A robot hand must come off its wrist without disturbing the force sensor. This part stays on the sensor, and the hand is screwed to it from the sides. Datum: the wrist roll axis on the hand's centre line, z up the arm, the palm toward −x.

- The sensor's underside is at z = −60, 46 mm across, with four M3 threads on a 32 mm circle at 45° to the axes. The hand's cable comes down a 10 mm bore in its centre, and the sensor's own lead leaves the underside at x = 21.
- The hand's M3 screws lie at z = −64: two along x from the palm side at y = ±4.5, and one along y from each edge at x = −5.5.
- A gearmotor begins at z = −71. Stay above −70 and within the sensor's diameter.

The hand carries 74 N at z = −150, in any direction. Two a robot, 200 a year, in dry halls.

The hand is taken off and on in service, so its threads belong in metal. I mill the part from 7075-T6.

It is a 44 mm disc, 8 mm thick, with four flats 38 mm across. The flats give the side screws a square face to pull on, and keep the hand from turning. The side threads are 7 mm deep, at half the thickness.

The four sensor screws go up from below. Their heads are sunk 3.5 mm, so that the hand can close against a flat underside, and 4.5 mm of metal is left under them. With the hand level the load gives 74 N × 90 mm = 6.7 N m, or about 0.1 kN in each of the two screws that pull hardest.

A 12 mm hole in the middle passes the cable. The side threads stop short of it and run between the sensor screws.

The part in FreeCAD (millimetres):

```python
"""Hand flange."""

import math
import FreeCAD as App
import Part
from FreeCAD import Vector

PITCH, CLEAR, SINK = 0.5, 3.4, 6.1  # M3 screws


def sin(a):
    return math.sin(math.radians(a))


def cos(a):
    return math.cos(math.radians(a))


def circle_of(diameter, count):
    """Evenly spaced places; they straddle the lowest point."""
    first = 270 + 180 / count
    angles = [first + 360 * k / count for k in range(count)]
    return [(diameter / 2 * cos(a), diameter / 2 * sin(a)) for a in angles]


def tapped(body, size, place, direction, depth):
    """Blind tapped hole; the tap drill goes two and a half pitches further."""
    body = body.cut(Part.makeCylinder(size / 2, depth, place, direction))
    return body.cut(Part.makeCylinder((size - PITCH) / 2, depth + 2.5 * PITCH, place, direction))


def counterbored(body, place, under, head, top):
    """Screw hole that begins at the level under, with the head's seat at head, open as far as top."""
    x, y = place
    body = body.cut(Part.makeCylinder(CLEAR / 2, under - top, Vector(x, y, top)))
    return body.cut(Part.makeCylinder(SINK / 2, head - top, Vector(x, y, top)))


SENSOR_UNDER, FLANGE_UNDER, FLANGE_FLAT = -60, -68, -19
CUFF_Z = (SENSOR_UNDER + FLANGE_UNDER) / 2
CUFF_SCREWS, EDGE_SCREWS = [(4.5, CUFF_Z), (-4.5, CUFF_Z)], [(-5.5, CUFF_Z)]  # through the palm's face, and through each of its edges
PALM_SCREWS = circle_of(32, 4)

thickness = SENSOR_UNDER - FLANGE_UNDER
width = -2 * FLANGE_FLAT

p = Part.makeCylinder(44 / 2, thickness, Vector(0, 0, FLANGE_UNDER))
p = p.common(Part.makeBox(width, width, thickness, Vector(FLANGE_FLAT, FLANGE_FLAT, FLANGE_UNDER)))
for place in PALM_SCREWS:
    p = counterbored(p, place, SENSOR_UNDER, FLANGE_UNDER + 3.5, FLANGE_UNDER)
p = p.cut(Part.makeCylinder(12 / 2, thickness, Vector(0, 0, FLANGE_UNDER)))
for y, z in CUFF_SCREWS:
    p = tapped(p, 3, Vector(FLANGE_FLAT, y, z), Vector(1, 0, 0), 7)
for s in (1, -1):
    for x, z in EDGE_SCREWS:
        p = tapped(p, 3, Vector(x, -s * FLANGE_FLAT, z), Vector(0, -s, 0), 7)

result = p
Part.show(result)
```
